- Before a lift is tipped into a van, its lowered carriage must be tied to the base. The user swings this part over a stub on the carriage, then winds the carriage up until it is caught.
- Datum: the pivot, a stub 19.96 mm in diameter with 17.5 mm of free shank. A stack of disc springs, 40 mm outside, shares the shank; squeezed to 11.5 mm it presses with about 0.9 kN.
- The carriage's stub, also 19.96 in diameter, stands 179 mm ahead and 346 above. Its free shank is as long as the pivot's and starts 8 mm further inboard.
- Out of use, the part must stay back, clear of the carriage. A square tube behind the pivot offers a rest: front face 76 mm behind, top 40 mm above.
- Pull: about 1 kN in transport. If the user winds on against the hook with the effort of the heaviest lift, 120 N on each of the winch's two cranks, the carriage pulls with about 14 kN.
- Wet, dusty, gloved hands. 1,500 a year.

The springs leave 6 mm of the shank, so this is a flat 6 mm plate: S700MC, laser cut and zinc plated. It needs no bends.

A 44 mm boss gives the springs a full seat, and their friction holds the bar where it is put. The hole is 20.4 mm. The bar is 30 mm wide and reaches 390 mm to the carriage's stub.

The hook's mouth is 24 mm high and opens forward, so the bar swings straight onto the stub. Above it, a pocket 14.5 mm deep and 1 mm wider than the stub catches it as the carriage rises. Behind the pocket 30 mm of metal remain; 1 kN gives about 34 MPa there, and the winch's 14 kN about 470. S355 yields at 355, so a user who winds on hard could bend the hook open; S700MC yields at 700. With 21.5 mm behind the pocket, 14 kN would give about 750, too much even for that steel. Above the pocket 20 mm are enough, as the pull has less leverage there.

A heel runs 94 mm back and rests 18 mm onto the tube. Parked, the bar leans 3 degrees backward.

The model, in FreeCAD:

```python
"""Hold-down bar, drawn lying flat and parked. The origin is the pivot; x runs back and y up."""

import FreeCAD as App
import Part
from FreeCAD import Vector

THICK = 6
PITCH = 64
SECTION_GAP = 2
FIN_L = 56
LIP_V = FIN_L + PITCH - SECTION_GAP
TRACK_V = (FIN_L + LIP_V) / 2
FOOT_Z = 50
CARRIAGE_Z = 785
ROLLER_D = 49
BUSH_BORE = 20
STUB_D = BUSH_BORE - 0.04
CARRIAGE_ROLLERS = (30, 425)
DOWN_STOP_H = 30
CARRIAGE_STOP_H = 85
CARRIAGE_FALL = CARRIAGE_Z + CARRIAGE_ROLLERS[0] - FOOT_Z - CARRIAGE_STOP_H - (ROLLER_D + DOWN_STOP_H) / 2
SEAT_V = -40
CROSS = 80
CROSS_Z = 128
HOLD_V = 36
HOLD_W = 30
HOLD_BOSS = 44
HOLD_PARK = 3
HOLD_HEEL = 18
CATCH_H = 330
# in S700MC; the hook's outline is set back to leave 30 behind the pocket, for the winch's 14 kN
HOOK_R, HOOK_BACK, HOOK_NECK, HOOK_MOUTH, HOOK_POCKET, HOOK_PLAY = 32, 8.5, 80, 24, 16, 0.5
CATCH_REACH = Vector(2 * PITCH + TRACK_V - HOLD_V, CARRIAGE_Z - CARRIAGE_FALL + CATCH_H - CROSS_Z, 0)

reach, slot, heel = CATCH_REACH.Length, STUB_D + 2 * HOOK_PLAY, HOLD_V - SEAT_V + HOLD_HEEL
top = reach + HOOK_POCKET
sides = Part.makePolygon([
    Vector(HOOK_BACK - HOOK_R, top, 0),
    Vector(HOOK_BACK - HOOK_R, reach, 0),
    Vector(-HOLD_W / 2, reach - HOOK_NECK, 0),
    Vector(-HOLD_W / 2, 0, 0),
    Vector(HOLD_W / 2, 0, 0),
    Vector(HOLD_W / 2, reach - HOOK_NECK, 0),
    Vector(HOOK_BACK + HOOK_R, reach, 0),
    Vector(HOOK_BACK + HOOK_R, top, 0),
])
crown = Part.Arc(
    Vector(HOOK_BACK + HOOK_R, top, 0),
    Vector(HOOK_BACK, top + HOOK_R, 0),
    Vector(HOOK_BACK - HOOK_R, top, 0),
).toShape()
hook = Part.Face(Part.Wire(sides.Edges + [crown])).extrude(Vector(0, 0, THICK))

r = slot / 2
pocket = Part.Face(Part.Wire([
    Part.LineSegment(Vector(r, reach, 0), Vector(r, top, 0)).toShape(),
    Part.Arc(Vector(r, top, 0), Vector(0, top + r, 0), Vector(-r, top, 0)).toShape(),
    Part.LineSegment(Vector(-r, top, 0), Vector(-r, reach, 0)).toShape(),
    Part.Arc(Vector(-r, reach, 0), Vector(0, reach - r, 0), Vector(r, reach, 0)).toShape(),
])).extrude(Vector(0, 0, THICK))
mouth = Part.makeBox(2 * HOOK_R, HOOK_MOUTH, THICK, Vector(-2 * HOOK_R, reach - HOOK_MOUTH / 2, 0))
hook = hook.cut(pocket).cut(mouth)

boss = Part.makeCylinder(HOLD_BOSS / 2, THICK)
# parked, it leans back on the cross tube
rest = Part.Face(Part.makePolygon([
    Vector(0, CROSS / 2, 0),
    Vector(heel, CROSS / 2, 0),
    Vector(heel, CROSS / 2 + HOLD_W / 2, 0),
    Vector(0, CROSS / 2 + HOLD_W, 0),
    Vector(0, CROSS / 2, 0),
])).extrude(Vector(0, 0, THICK))
bore = Part.makeCylinder(BUSH_BORE / 2 + 0.2, THICK)

hook.rotate(Vector(0, 0, 0), Vector(0, 0, 1), -HOLD_PARK)
result = hook.multiFuse([boss, rest]).cut(bore).removeSplitter()
Part.show(result)
```
